Cooling water at up to 4 bar enters and leaves a vacuum pump's cabinet through a 2 mm steel port plate, at two places 40 mm apart. At each, a customer's R1/4 fitting screws in from outside and an R1/4 elbow from inside, each with 7 mm of thread that needs a port 10 mm deep. Measured from the plate's inner face, the elbow needs 16 mm of the 38 mm before the floor plate's edge. Fitters will tighten taper threads here for years; 3,000 of these parts are made a year.

A round sleeve through the plate, threaded Rc1/4 at both ends, passes the water without a separate bulkhead fitting. Two ports of 10 mm and a little between them give 23 mm of length. It stands 1 mm proud outside, which leaves a ledge for the weld, and 20 mm inside, within the 22 mm that the elbow leaves free.

Water at 4 bar hardly loads it; the wedging of taper threads does. At 19 mm outside, 2.9 mm of wall stay round a 13.16 mm thread. The 40 mm spacing then leaves 21 mm between the two sockets for a weld torch.

Stainless 304 does not rust in the threads, where no coating would last, and it can be welded into a steel plate, which keeps it from turning under a spanner. It is drilled, tapped and parted from bar.

The model, in FreeCAD:

```python
"""Water socket. Origin: the middle of its outer end, with z inward; the port plate's inner face is at z = 3."""

import FreeCAD as App
import Part
from FreeCAD import Vector

PIPE_4 = 13.16
SOCKET_D = 19
SOCKET_L = 23

d = SOCKET_D
bore = PIPE_4
length = SOCKET_L

piece = Part.makeCylinder(d / 2, length)
piece = piece.cut(Part.makeCylinder(bore / 2, length))

result = piece
Part.show(result)
```
